A status lamp on a robot vacuum's key board has to be seen on top of the robot. Carry its light up.

All heights are from the floor, on the lamp's vertical axis. The board's upper face is at 62.6 mm, and the lamp on it is up to 1.5 mm high. Above it lies a fixed deck from 68 to 71 with a 4.5 mm hole. Then comes an open space, and then the top panel, 2 mm thick, with a 4.6 mm hole. The panel's outer face is at 76.0 on the axis and falls slightly toward the front.

The panel is fitted after the guide, from above, and the board then from below. Fingers will press on the guide. It must neither fall through nor push out. We need 50,000 a year.

Passage for light and a hold without glue are the two demands, so this is a stepped round pin moulded in polycarbonate, tinted dark but still translucent.

- The stem tapers from 3.2 mm at the deck to 2.8 at its foot, which passes the 4.5 hole easily and releases from the mould. It ends at 64.4, which is 1.8 above the board and clear of the lamp.
- A 7 mm flange rests on the deck at 71 and ends 0.1 under the panel at its front edge, where the panel is lowest, and 0.3 under it at the rear. It is wider than both holes, so the pin can go neither down nor up, and a finger's push ends in the deck, not in the lamp.
- The head is 4.4 mm across, 0.1 clear all round, and ends flush with the panel.

The gate sits on the flange's edge, where its mark is hidden and out of the light's path.

The model, in build123d:

```python
"""Light guide."""

from math import sqrt
from build123d import *

THIN = 2.0
HEIGHT = 78
DECK_Z = 71
DOME_R, DOME_RISE = 142.5, 3
LAMP_X, LAMP_D = 117.5, 4.4
KEY_BOARD_Z = 61


def polygon(points, inset=0, r=0):
    area = sum(a[0] * b[1] - a[1] * b[0] for a, b in zip(points, [*points[1:], points[0]]))
    with BuildSketch() as sketch:
        Polygon(*(points if area > 0 else points[::-1]), align=None)
        if inset:
            offset(amount=-inset, kind=Kind.INTERSECTION)
        if r:
            fillet(sketch.vertices(), r)
    return sketch.sketch


def spin(profile, start=0, end=360, mode=Mode.ADD):
    """Revolves a profile (r, z) about Z."""
    sketch = polygon(profile) if isinstance(profile, list) else profile
    revolve(Rot(0, 0, start) * (Plane.XZ * sketch), Axis.Z, end - start, mode=mode)


def dome_z(r):
    sphere = (DOME_R ** 2 + DOME_RISE ** 2) / (2 * DOME_RISE)
    return HEIGHT - sphere + sqrt(sphere ** 2 - r ** 2)


top, flange = dome_z(LAMP_X), dome_z(LAMP_X + 3.5) - THIN - 0.1  # its flange is shut in between the deck and the top panel
with BuildPart() as guide:
    spin([(0, KEY_BOARD_Z + 3.4), (1.4, KEY_BOARD_Z + 3.4), (1.6, DECK_Z), (3.5, DECK_Z), (3.45, flange), (LAMP_D / 2, flange), (LAMP_D / 2, top), (0, top)])

result = guide.part
```
